- Houses three spur gears on the side of a robot's tilting hand, and supports the hand on a trunnion.
- Datum: the face against the hand, outward positive, and the trunnion's axis.
- Gears: tip Ø47.5, axes at 0, 45 and 90 mm forward, teeth from 21 to 29 mm.
- Trunnion: 6808 bearing (outside 52) at 9 to 16 mm, seal 52 × 7 at 0 to 7 mm.
- Middle gear: two 6900 bearings (22 × 6) side by side, 4 to 16 mm. It is pressed in, and no force may pass the balls.
- Front shaft: 6900 bearings at −11 to −5 and 10 to 16 mm.
- Hand: a Ø36 bore on the front axis, drawn out 0.3 mm each way fore and aft so that the trunnion alone places the case in that direction, and M4 threads at 84 and 108 mm forward, 32.5 mm either side.
- A flat lid closes the outside.
- Up to 4,330 rpm in grease; spray outside.
- 200 a year.

Three gear axes and five bearing and seal seats must agree closely, so the case is milled from 6061 plate. At 200 a year that also avoids a pattern, and the block is only 161 × 76 × 42 mm.

A slot-shaped cavity, 54 mm wide and 10.5 mm deep, leaves 3.25 mm round the gears and 1.5 mm below them. The body is 30 mm thick, 1 mm past the teeth. Five M4 threads hold the lid; four through holes reach the hand.

On the front axis a Ø36 boss, 12 mm high, enters the hand and carries the inner bearing. An O-ring groove surrounds it. At the trunnion, seal and bearing lie back to back with a thin ledge between. The bearing seat is 52.02 mm, a slip fit for retaining compound.

The middle bore goes right through at Ø17, so a post can back the bearings' inner rings during pressing. A 20 mm seat takes a core plug afterwards. A circlip groove at 16 mm holds the bearings on their shoulder.

CAD program (build123d, mm):

```python
"""Gear case. The face against the hand lies on z = 0 and z points outward; the trunnion's axis is x = y = 0, and forward is -x."""

import math
from typing import NamedTuple
from build123d import *

X, Y, Z = Vector(1, 0, 0), Vector(0, 1, 0), Vector(0, 0, 1)
FLOOR = Location()
LEAD = 0.5  # chamfer at seats and spigots
REAM_STOCK = 0.2
SLIP = 0.04  # play of spigots, taken off the shaft
PITCHES = {3: 0.5, 4: 0.7, 5: 0.8, 6: 1, 8: 1.25, 10: 1.5, 12: 1.75, 16: 2}
TAP_DRILLS = {3: 2.5, 4: 3.3, 5: 4.2, 6: 5, 8: 6.8, 10: 8.5, 12: 10.2, 16: 14}
FINE, PORT_THREAD = {10: 1, 16: 1.5, 40: 1.5}, 12  # pitches of plugs and glands; how deep their ports are tapped at most
GROOVES = {1.5: (2, 1.2), 2: (3, 1.5)}  # width and depth, by the O-ring's cord
CLEAR = {3: 3.4, 4: 4.5, 5: 5.5, 6: 6.6, 8: 9, 10: 11, 12: 13.5}


class Holes(NamedTuple):
    """Like holes: their mouths, the way out of the metal, size and depth from the mouth."""
    name: str
    spots: list
    way: Vector
    d: float
    depth: float
    kind: str = "drill"  # through; or ream (blind), ream full (to the drill's point), ream through, tap (blind), tap through, port (through, with a fine thread at its mouth)
    sink: tuple = None  # counterbore or spot face: diameter, depth


class Bore(NamedTuple):
    """A stepped bore: (diameter, depth from the mouth), widest first; a third entry marks a seat, which has a lead-in."""
    name: str
    mouth: tuple
    way: Vector
    steps: list


class Groove(NamedTuple):
    """An O-ring and its groove: in a face, or round a spigot if it has a root diameter."""
    centre: tuple
    way: Vector
    bore: float
    cord: float
    root: float = None


def across(way):
    """The two directions from which angles round an axis count."""
    return (Z, Y) if abs(way.X) > 0.99 else (X, Z) if abs(way.Y) > 0.99 else (X, Y) if abs(way.Z) > 0.99 else (Y, way.cross(Y)) if abs(way.Y) < 0.01 else (Z, way.cross(Z))


def facing(at, way, turn=0):
    """A place whose z is way and whose x lies at an angle round it."""
    u, v = across(way)
    return Location(Plane(at, u * math.cos(math.radians(turn)) + v * math.sin(math.radians(turn)), way))


def outline(points):
    """A polygon of (x, y) or (x, y, corner radius)."""
    with BuildSketch() as sketch:
        Polygon(*[p[:2] for p in points], align=None)
        for x, y, *radius in points:
            if radius:
                fillet(sketch.vertices().sort_by_distance((x, y, 0))[0], radius[0])
    return sketch.sketch


def oblong(x0, x1, y0, y1, radius=0):
    return [(x, y, radius) if radius else (x, y) for x, y in ((x0, y0), (x1, y0), (x1, y1), (x0, y1))]


def chamfered(points):
    """The corners of a turned outline of (diameter, z) or (diameter, z, chamfer), as (radius, z)."""
    corners, out = [Vector(p[0] / 2, p[1]) for p in points], []
    for k, point in enumerate(points):
        here, sides = corners[k], (corners[k - 1], corners[(k + 1) % len(points)])
        out += [here + (side - here).normalized() * point[2] for side in sides] if len(point) > 2 else [here]
    return [(p.X, p.Y) for p in out]


def section(points, place=FLOOR):
    """The half section of a round piece, to revolve about the z of place."""
    return outline(chamfered(points)).moved(place * Location(Plane.XZ))


def turned(points, place=FLOOR):
    with BuildPart() as body:
        revolve(section(points, place), Axis(place.position, Plane(place).z_dir))
    return body.part


def prism(sketch, plane, length):
    with BuildPart() as body:
        extrude(sketch.moved(Location(plane)), length, dir=plane.z_dir)
    return body.part


def bore_section(bore, over):
    points, top = [(0, over)], over
    for k, (d, depth, *seat) in enumerate(bore.steps):
        lip = -bore.steps[k - 1][1] if k else 0
        points += [(d + 2 * LEAD, top)] * (k == 0) + [(d + 2 * LEAD, lip), (d, lip - LEAD)] if seat else [(d, top)]
        points.append((d, -depth))
        top = -depth
    return [*points, (0, top)]


def cut_bores(*bores, over=8):
    for bore in bores:
        add(turned(bore_section(bore, over), facing(bore.mouth, bore.way)), mode=Mode.SUBTRACT)


def cut_holes(*sets):
    """Threads are plain at the major diameter; the tap drill runs three pitches past a blind one."""
    for holes in sets:
        points = [(0, 6), (holes.sink[0], 6), (holes.sink[0], -holes.sink[1]), (holes.d, -holes.sink[1])] if holes.sink else [(0, 1), (holes.d, 1)]
        points.append((holes.d, -min(holes.depth, PORT_THREAD) if holes.kind == "port" else -holes.depth))
        if holes.kind == "port" and holes.depth > PORT_THREAD:
            points += [(holes.d - FINE[holes.d], -PORT_THREAD), (holes.d - FINE[holes.d], -holes.depth)]
        if holes.kind == "tap":
            points += [(TAP_DRILLS[holes.d], -holes.depth), (TAP_DRILLS[holes.d], -holes.depth - 3 * PITCHES[holes.d])]
        if holes.kind == "ream":
            points += [(holes.d - REAM_STOCK, -holes.depth), (holes.d - REAM_STOCK, -holes.depth - 1)]
        cutter = turned([*points, (0, points[-1][1])])
        with Locations(*[facing(spot, holes.way) for spot in holes.spots]):
            add(cutter, mode=Mode.SUBTRACT)


def cut_groove(groove):
    (width, depth), mean = GROOVES[groove.cord], groove.bore + groove.cord
    sides = (groove.root, groove.root + 3 * depth, -width / 2, width / 2) if groove.root else (mean - width, mean + width, -depth, 1)
    add(turned(oblong(*sides), facing(groove.centre, groove.way)), mode=Mode.SUBTRACT)


class Gear(NamedTuple):
    module: float
    teeth: int
    z0: float = 0  # where the teeth begin and end along the piece
    z1: float = 0

    @property
    def pitch(self):
        return self.module * self.teeth

    @property
    def tip(self):
        return self.module * (self.teeth + 2)


CIRCLIP_GROOVE = (23, 1.1)
CASE_FACE, CASE_FLOOR, CASE_TOP = 37, 53, 67  # from the middle of the hand: the case's inner face, the bearings' outer ends, the case's outer face
TRANSFER = Gear(1.25, 36, 46, 54)  # its teeth count from 25 inside the hand's face, so they lie at z = 21 to 29 here
TRANSFER_X = -2 * TRANSFER.pitch  # the front shaft
CASE_HALF, CASE_FRONT, CAVITY_HALF = 38, -123, 27
CASE_BOSS = (36, 12)
CASE_THICK = CASE_TOP - CASE_FACE
CASE_OUTLINE = [(CASE_FRONT, -CASE_HALF, 16), (CASE_HALF, -CASE_HALF, CASE_HALF - 1), (CASE_HALF, CASE_HALF, CASE_HALF - 1), (CASE_FRONT, CASE_HALF, 16)]
CASE_CAVITY = oblong(TRANSFER_X - CAVITY_HALF, CAVITY_HALF, -CAVITY_HALF, CAVITY_HALF, CAVITY_HALF - 1)
CASE_SCREWS = [(x, side * 32.5) for x in (-108, -84) for side in (-1, 1)]
LID_SCREWS = [(-42, -32.5), (-42, 32.5), (0, -32.5), (0, 32.5), (32.5, 0)]
CASE_LIP = 3.5  # the bearings lie this far under the cavity's floor, so that a circlip holds the idler's pair on its shoulder
CASE_DEEP, CIRCLIP_AT = CASE_FLOOR + CASE_LIP - CASE_FACE, (TRANSFER_X / 2, 0, CASE_FLOOR - CASE_FACE)
CASE_BORES = [Bore(name, (x, 0, CASE_DEEP), Z, [(seat, CASE_LIP + deep, "seat"), (relief, CASE_LIP + under)]) for name, x, seat, deep, relief, under in
              (("Trunnion bearing", 0, 52 + SLIP / 2, 7.5, 47, 9), ("Idler bearings", TRANSFER_X / 2, 22, 12, 17, 14.5), ("Cross shaft bearing", TRANSFER_X, 22, 6, 18, 21))]
CASE_INNER_BORES = [Bore("Trunnion seal", (0, 0, 0), -Z, [(52, 7, "seat")]), Bore("Cross shaft bearing", (TRANSFER_X, 0, -CASE_BOSS[1]), -Z, [(22, 7, "seat")])]
CORE_PLUG = (20, 1.6)
CORE_PLUG_SEAT = 2.2
CASE_PLUG_BORE = Bore("Core plug", (TRANSFER_X / 2, 0, 0), -Z, [(CORE_PLUG[0], CORE_PLUG_SEAT, "seat")])
CASE_HOLES = Holes("Case screws", [Vector(x, y, CASE_THICK) for x, y in CASE_SCREWS], Z, CLEAR[4], CASE_THICK)
CASE_TAPS = Holes("Lid screws", [Vector(x, y, CASE_THICK) for x, y in LID_SCREWS], Z, 4, 10, "tap")
CASE_GROOVE = Groove((TRANSFER_X, 0, 0), -Z, 40, 1.5)

d, high = CASE_BOSS
with BuildPart() as case:
    extrude(outline(CASE_OUTLINE), CASE_THICK, dir=Z)
    add(turned([(0, 0), (d - SLIP, 0), (d - SLIP, -high, LEAD), (0, -high)], Pos(TRANSFER_X, 0, 0)))
    add(prism(outline(CASE_CAVITY), Plane.XY.offset(CASE_DEEP), CASE_THICK), mode=Mode.SUBTRACT)
    cut_bores(*CASE_BORES, *CASE_INNER_BORES, CASE_PLUG_BORE, over=1)
    add(turned(oblong(0, CIRCLIP_GROOVE[0], 0, CIRCLIP_GROOVE[1]), Pos(CIRCLIP_AT)), mode=Mode.SUBTRACT)
    cut_groove(CASE_GROOVE)
    cut_holes(CASE_HOLES, CASE_TAPS)

result = case.part
```
